Cables lie along two floor beams of a motion platform and people will step on them. Design the cover: two a machine, ten a year.

The beam is 80 mm wide and its top is 78 mm above the floor. It has M5 threads on its centre line, at the middle and 700 mm to each side. Floor plates begin 786 mm from the middle at both ends, where the legs' cables come in.

At 590 mm each way stands a socket plate 6 mm thick. Under the cover it spans from 74.5 mm outward to 114.5 mm inward of the beam's centre line and is 77 mm high. From there it runs on inward through your wall, 60 mm high. A power socket on it starts 145 mm inward and needs 27 mm free. The cabinet's signal cables enter from the inner side at the middle. The cover must lift off with ordinary tools.

Ten covers a year with straight walls suit sheet: 1.5 mm 5052, laser-cut and bent twice into a channel, then painted. The paint is masked under the screws' heads, because the screws earth the cover through the beam.

It is 194 mm wide and set 20 mm inward of the beam, because the sockets are on that side. The inner wall's outside is then 117 mm from the centre line, which leaves 28 mm to the power socket. The length of 1,540 mm leaves 16 mm to the floor plate at each end.

The walls stop 2 mm above the floor. Under a foot they come down onto it before the sheet yields, so the floor carries the person and 1.5 mm is enough.

The openings for plates and cables are in the inner wall and run out at its lower edge, so the cover lifts straight off over plates and cables. Two slots, 9 mm wide and 66 high, pass the socket plates; a notch 360 mm wide and 34 high takes the cabinet's cables. Three 5.5 mm holes take the screws.

CAD program (FreeCAD, mm):

```python
"""Duct. The web's underside is z = 0, 78 above the floor; y = 0 is the duct's middle, 20 inward of the beam's centre line. Notch and slots are in the inner wall, at +y."""

import FreeCAD as App
import Part
from FreeCAD import Vector

PLATE_T = 30  # floor plates
SIDES = (1, -1)
CLEAR = {4: 4.5, 5: 5.5, 6: 6.6, 8: 9, 10: 11, 12: 13.5}
BEAM_H = 40
SHOE_T = 8
BEAM_Z = PLATE_T + SHOE_T  # the beam's underside, above the floor: it lies on the floor plates, with a shoe between
DUCT_W, DUCT_HALF, DUCT_T, DUCT_R, DUCT_GAP = 194, 770, 1.5, 1.5, 2  # trodden on, a duct reaches the floor before it yields
DUCT_SHIFT, DUCT_MOUTH, DUCT_SLOT = 20, (360, 34), (9, 66)  # inward from its beam; its inner wall has a notch for the cabinet's signal cables, and slots for the socket plates
DUCT_BOLTS = (-700, 0, 700)
DUCT_H = BEAM_Z + BEAM_H + DUCT_T - DUCT_GAP
SOCKET_ALONG = 590


def block(width, height, top, radius):
    """A block along the duct, hanging from z = top, with its two long top edges rounded."""
    box = Part.makeBox(2 * DUCT_HALF, width, height, Vector(-DUCT_HALF, -width / 2, top - height))
    edges = [e for e in box.Edges
             if abs(e.CenterOfMass.z - top) < 0.01 and abs(abs(e.CenterOfMass.y) - width / 2) < 0.01
             and abs(e.CenterOfMass.x) < 0.01]
    return box.makeFillet(radius, edges)


def slot(length, width):
    """A slot along x, centred on the origin, cutting from y = 0 towards +y."""
    r = width / 2
    x = length / 2 - r
    wire = Part.Wire([
        Part.LineSegment(Vector(-x, 0, -r), Vector(x, 0, -r)).toShape(),
        Part.Arc(Vector(x, 0, -r), Vector(x + r, 0, 0), Vector(x, 0, r)).toShape(),
        Part.LineSegment(Vector(x, 0, r), Vector(-x, 0, r)).toShape(),
        Part.Arc(Vector(-x, 0, r), Vector(-x - r, 0, 0), Vector(-x, 0, -r)).toShape(),
    ])
    return Part.Face(wire).extrude(Vector(0, DUCT_W, 0))


bent = block(DUCT_W, DUCT_H, DUCT_T, DUCT_R + DUCT_T)
part = bent.cut(block(DUCT_W - 2 * DUCT_T, 2 * DUCT_H, 0, DUCT_R))

for x in DUCT_BOLTS:
    part = part.cut(Part.makeCylinder(CLEAR[5] / 2, 3 * DUCT_T, Vector(x, -DUCT_SHIFT, -DUCT_T)))

upright = slot(2 * DUCT_SLOT[1], DUCT_SLOT[0]).rotated(Vector(0, 0, 0), Vector(0, 1, 0), 90)
for side in SIDES:
    part = part.cut(upright.translated(Vector(side * SOCKET_ALONG, 0, DUCT_T - DUCT_H)))
part = part.cut(slot(DUCT_MOUTH[0], 2 * DUCT_MOUTH[1]).translated(Vector(0, 0, DUCT_T - DUCT_H)))

result = part.removeSplitter()
Part.show(result)
```
